- One side of a parallelogram that keeps a robot's gripper level: it joins two pivots 945 mm apart, matching the lower arm.
- Both pivots are fixed studs pointing the same way. From the link's inner plane outward, in mm: stud shoulder at -2, lip seal 35 x 47 from 1 to 8, ball bearing 25 x 52 from 10 to 30.6, nut to 37.6, stud end at 41. A pressed cap must close each end over the nut.
- Load: 4.2 kN, pull or push, in hard stops.
- In the worst overrun the link's centreline passes 95 mm from a motor's axis. The motor's flange has a radius of 100 and its outer face lies at 17; beyond it the motor's body has a radius of 72.
- Dust, hose-down; greased for life.
- 1,000 a year.

The force is small: 4.2 kN on a shank of 38 × 28 mm is about 4 MPa, with some 14 MPa of bending since the bearings lie 14 mm off its middle, and the shank is far too stout to buckle over 945 mm. Shape and cost decide. Ductile iron, sand cast, gives eyes and shank in one piece with no welds beside the bearings.

The motor sets the shank. A shank centred on the 50 mm eyes would start 11 mm from the inner plane and run into the flange, which reaches 17. So it lies 9 mm further out and starts at 20, clear by 3 mm. Its half depth of 19 mm passes the motor's body by 4 mm. With 22 mm the stresses would be a seventh lower, but only 1 mm would be left. That is too little for a sand casting: over this length its side can lie 2 mm out, and the link would then strike the motor.

Each eye is bored 52 mm from outside down to a lip at 10 mm, with 19.4 mm left above the bearing for nut and cap. The seal sits in a 47 mm bore from inside. Shallow flats on the eyes give the vise a grip, so the bores can be finished true to each other.

The model, in FreeCAD:

```python
"""Lower link. X runs from one pivot to the other. Z = 0 is the middle of the eyes: the inner plane lies at Z = -25, and outward is +Z."""

import math
import FreeCAD as App
import Part
from FreeCAD import Vector

DRAFT = 1.5
SLOPE = math.tan(math.radians(DRAFT))
LEAD = 0.8  # lead-in chamfer
SNUG = 0.02  # what the eye's bore is smaller than the bearing's outside diameter: N7
LOWER_ARM = 945
EYE_R = 38
EYE_W = 50
EYE_LIP = 10
LINK_BEARING = (25, 52, 20.6)
LINK_SEAL = (35, 47, 7)
LOWER_LINK_SECTION = (19, 14, 4, 9)  # half depth, half width, fullness, offset; this half depth passes the motor's body by 4
LINK_NECK = 75
EYE_FLAT = 1.5


def spline(points, first, last):
    """A smooth cubic through points at even parameters, with the given end tangents."""
    count = len(points)
    ways = [first] + [Vector() for _ in points[2:]] + [last]
    for _ in range(40):
        for i in range(1, count - 1):
            ways[i] = ((points[i + 1] - points[i - 1]) * 3 - ways[i - 1] - ways[i + 1]) * 0.25
    inner = [points[i] * 2 - points[i + 1] + (ways[i] * 2 + ways[i + 1]) * (1 / 3) for i in range(1, count - 1)]
    poles = [points[0], points[0] + first * (1 / 3), *inner, points[-1] - last * (1 / 3), points[-1]]
    curve = Part.BSplineCurve()
    curve.buildFromPolesMultsKnots(poles, [4] + [1] * (count - 2) + [4], [float(i) for i in range(count)], False, 3)
    return curve


def section(x, y0, y1, z0, z1, n, slope):
    """The outline across X at x: y0 to y1 wide at Z = 0, z0 to z1 high. n: 2 an ellipse, 3 full, 6 nearly square. Both halves lean in from Z = 0 by slope, the draft."""
    y, half, edges = (y0 + y1) / 2, (y1 - y0) / 2, []
    for high in (z1, z0):
        lean = min(slope * abs(high), 0.6 * half)
        fine = []
        for k in range(401):
            t = k * math.pi / 400
            r = abs(math.sin(t)) ** (2 / n) if 0 < k < 400 else 0
            across = math.copysign(abs(math.cos(t)) ** (2 / n), math.cos(t))
            fine.append(Vector(x, y + (half - lean * r) * across, high * r))
        run = [0]
        for a, b in zip(fine, fine[1:]):
            run.append(run[-1] + (b - a).Length)
        points = [fine[0]]
        for k in range(1, 12):
            s = run[-1] * k / 12
            i = max(j for j in range(400) if run[j] <= s)
            points.append(fine[i] + (fine[i + 1] - fine[i]) * ((s - run[i]) / (run[i + 1] - run[i])))
        points.append(fine[-1])
        speed = run[-1] / 12 / math.hypot(lean, high)
        first, last = [Vector(0, -lean, way * high) * speed for way in (1, -1)]
        edges.append(spline(points, first, last).toShape())
    return Part.Wire(edges)


def even(rows):
    """Rows at even steps, on curves that pass through the given ones and never overshoot them: a loft through uneven sections bulges."""
    steps = [math.hypot(b[0] - a[0], max(abs(v - u) for u, v in zip(a[1:5], b[1:5]))) for a, b in zip(rows, rows[1:])]
    rates = [[(v - u) / h for u, v in zip(a, b)] for a, b, h in zip(rows, rows[1:], steps)]
    slopes = [rates[0], *([2 * p * q / (p + q) if p * q > 0 else 0 for p, q in zip(a, b)] for a, b in zip(rates, rates[1:])), rates[-1]]
    out, count = [], min(max(round(sum(steps) / 15), 20), 40)
    for i in range(count):
        s, k = i * sum(steps) / (count - 1), 0
        while k < len(steps) - 1 and s > steps[k]:
            s, k = s - steps[k], k + 1
        t, h = s / steps[k], steps[k]
        out.append([(1 + 2 * t) * (1 - t) ** 2 * a + t * (1 - t) ** 2 * h * p + t * t * (3 - 2 * t) * b + t * t * (t - 1) * h * q
                    for a, b, p, q in zip(rows[k], rows[k + 1], slopes[k], slopes[k + 1])])
    return out


def body(rows):
    """A smooth solid along X through rows (x, y0, y1, z0, z1, n)."""
    rows = even(rows)
    near = [(rows[max(k - 1, 0)], rows[min(k + 1, len(rows) - 1)]) for k in range(len(rows))]
    steep = [min(math.hypot(1, max(abs(b[1] - a[1]), abs(b[2] - a[2])) / (b[0] - a[0])), 4) for a, b in near]
    return Part.makeLoft([section(*r, SLOPE * s) for r, s in zip(rows, steep)], True, False, False, 8)


def eye_bosses(x):
    """Two drafted bosses, back to back at Z = 0."""
    root = EYE_R + SLOPE * EYE_W / 2
    bosses = [
        Part.makeCone(root, EYE_R, EYE_W / 2, Vector(x, 0, 0)),
        Part.makeCone(EYE_R, root, EYE_W / 2, Vector(x, 0, -EYE_W / 2)),
    ]
    # the seams go to the side that the flats cut away
    return [boss.rotated(Vector(x, 0, 0), Vector(0, 0, 1), 90) for boss in bosses]


def eye_flats(length, r):
    """The room between the flats, which have draft both ways from Z = 0."""
    wide = r - EYE_FLAT
    narrow = wide - SLOPE * EYE_W
    profile = [(wide, 0), (narrow, EYE_W), (-narrow, EYE_W), (-wide, 0), (-narrow, -EYE_W), (narrow, -EYE_W), (wide, 0)]
    wire = Part.makePolygon([Vector(-length, y, z) for y, z in profile])
    return Part.Face(wire).extrude(Vector(3 * length, 0, 0))


def bore_seat(x, d, mouth, floor):
    """Machined bore along Z with a lead-in."""
    down = math.copysign(1, floor - mouth)
    way = Vector(0, 0, down)
    return [
        Part.makeCone(d / 2 + LEAD + 0.5, d / 2, LEAD + 0.5, Vector(x, 0, mouth - down / 2), way),
        Part.makeCylinder(d / 2, abs(floor - mouth) - LEAD, Vector(x, 0, mouth + down * LEAD), way),
    ]


def eye_seats(x):
    """Bearing seat from the cap's side, seal seat from the stud's side."""
    lip = EYE_LIP - EYE_W / 2
    return bore_seat(x, LINK_BEARING[1] - SNUG, EYE_W / 2, lip) + bore_seat(x, LINK_SEAL[1], -EYE_W / 2, lip + 1)


def link_body(length, shank):
    y, z, n, out = shank
    half = [(18, -30, 30, -21, 21, 3), (LINK_NECK, -y - 5, y + 5, out / 2 - z - 2, out / 2 + z + 2, n), (2 * LINK_NECK, -y, y, out - z, out + z, n)]
    link = body(half + [(length - row[0], *row[1:]) for row in half[::-1]])
    link = link.multiFuse(eye_bosses(0) + eye_bosses(length)).removeSplitter()
    return link.common(eye_flats(length, EYE_R + SLOPE * EYE_W / 2))


length = LOWER_ARM
shank = LOWER_LINK_SECTION

link = link_body(length, shank)
link = link.cut(eye_seats(0) + eye_seats(length))

result = link.removeSplitter()
Part.show(result)
```
